Where a sawing robot's hose pack leaves the forearm for a free loop to the tool, its last clamp must be held out to the side. Measured from the midpoint between two M10 threads, 35 mm apart along the forearm on a flat pad, the clamp's seat lies 92 mm forward, 181 mm to the right and 5 mm up; it faces down and outward, tilted 38°, and the clamp's two M6 screws, 80 mm apart, stand at 46° to the line out from the pad, the outer one to the rear, and reach 6 mm past the seat. The hose's axis runs 47 mm off the seat. The pad is 34 mm wide; beside it the forearm is round, up to 280 mm across, with its axis 144 mm below the pad's face. The loop pulls with up to 200 N (10 kg, doubled for swinging) amid water and slurry, and 20 are needed a year.

The clamp sits about 203 mm from the pad, so this is a cantilever. One strip of S235, laser cut and bent twice, does it without welding.

The strip is 90 × 6 mm. Six millimetres is what the M6 screws reach, so the clamp threads straight into the strip. The hose pulls at its axis, 47 mm off the seat, which makes the lever to the outer pad hole up to 226 mm. The stress there is 200 × 226 / (79 × 6² / 6) = 95 MPa, about two fifths of yield. The 90 mm width also holds the slanted pair of clamp screws.

The strip leaves the pad at 63° to the forearm. It first dips 34 mm and then rises at 38°. Without the dip, the tilted leg would put the clamp 34 mm too high. On its way down the strip clears the round forearm by 4 mm. Both bends have a 9 mm inside radius and share one die. Holes are drilled and tapped after bending, so that bending errors do not shift them, and the bracket is then painted.

The model, in FreeCAD:

```python
"""Forearm hose bracket."""

import math
import FreeCAD as App
import Part
from FreeCAD import Vector

EDGE_BREAK = 0.3  # cut plates that are too large to tumble are deburred by hand
CLEAR = {3: 3.4, 4: 4.5, 5: 5.5, 6: 6.6, 8: 9, 10: 11, 12: 13.5, 16: 17.5, 20: 22, 24: 26}
PACK_CLAMP_BORE = 64


def polar(r, angle, about=(0, 0)):
    return about[0] + r * math.cos(math.radians(angle)), about[1] + r * math.sin(math.radians(angle))


def circle_of(d, count, start):
    return [polar(d / 2, start + 360 * k / count) for k in range(count)]


def clamp_holes(bore, x=0, y=0, heading=0):
    return [polar(bore / 2 + 8, heading + a, (x, y)) for a in (90, -90)]


def break_edges(part, width):
    """Deburrs the edges of the two outermost faces along Y, here the strip's long sides."""
    edges = [e for e in part.Edges if abs(abs(e.CenterOfMass.y) - width / 2) < 1e-4]
    return part.makeChamfer(EDGE_BREAK, edges)


def drilled(plane, points, d, depth):
    """Cutters for through holes. Threads are drawn at their major diameter."""
    return [Part.makeCylinder(d / 2, depth + 1, Vector(x, y, -depth - 0.5)).transformed(plane.toMatrix())
            for x, y in points]


def bent(path, width, t, radius):
    """Bent flat bar: its middle line in XZ, and the inside radius."""
    points = [Vector(x, -width / 2, z) for x, z in path]
    ways = [(b - a).normalize() for a, b in zip(points, points[1:])]
    normals = [Vector(-way.z, 0, way.x) for way in ways]
    r = radius + t / 2
    edges = []
    for side in (t / 2, -t / 2):
        last = points[0] + normals[0] * side
        for k in range(1, len(points) - 1):
            u, v = ways[k - 1], ways[k]
            half = u.getAngle(v) / 2
            inward = (v - u).normalize()
            centre = points[k] + inward * (r / math.cos(half))
            start = points[k] - u * (r * math.tan(half)) + normals[k - 1] * side
            end = points[k] + v * (r * math.tan(half)) + normals[k] * side
            middle = centre - inward * (start - centre).Length
            edges.append(Part.LineSegment(last, start).toShape())
            edges.append(Part.Arc(start, middle, end).toShape())
            last = end
        edges.append(Part.LineSegment(last, points[-1] + normals[-1] * side).toShape())
    for point, normal in ((points[0], normals[0]), (points[-1], normals[-1])):
        edges.append(Part.LineSegment(point - normal * (t / 2), point + normal * (t / 2)).toShape())
    profile = Part.Face(Part.Wire(Part.sortEdges(edges)[0]))
    return profile.extrude(Vector(0, width, 0))


WING_SCREWS = [(305, 0), (340, 0)]


def strip_face(path, t, leg, along, side=1):
    """A plane on one leg of a bent strip, so far from the leg's start; side 1 lies to the left of the path."""
    a, b = (Vector(x, 0, z) for x, z in path[leg:leg + 2])
    way = (b - a).normalize()
    normal = Vector(-way.z, 0, way.x) * side
    return App.Placement(a + way * along + normal * (t / 2), App.Rotation(way, normal.cross(way), normal))


WING_PATH = [(-30, 3), (55, 3), (152, -31), polar(105, 38, (152, -31))]  # x runs forward and to the arm's right
WING_WIDTH, WING_T, WING_RADIUS = 90, 6, 9
WING_TURN = -63
WING_SEAT, WING_CLAMP = strip_face(WING_PATH, WING_T, 2, 62, -1), (0, 0, -44)

part = bent(WING_PATH, WING_WIDTH, WING_T, WING_RADIUS)
part = break_edges(part, WING_WIDTH)

top = App.Placement(Vector(0, 0, WING_T), App.Rotation())
WING_CUTS = drilled(top, circle_of(math.dist(*WING_SCREWS), 2, -WING_TURN), CLEAR[10], WING_T)
WING_CUTS += drilled(WING_SEAT, clamp_holes(PACK_CLAMP_BORE, *WING_CLAMP), 6, WING_T)
for cutter in WING_CUTS:
    part = part.cut(cutter)

result = part
Part.show(result)
```
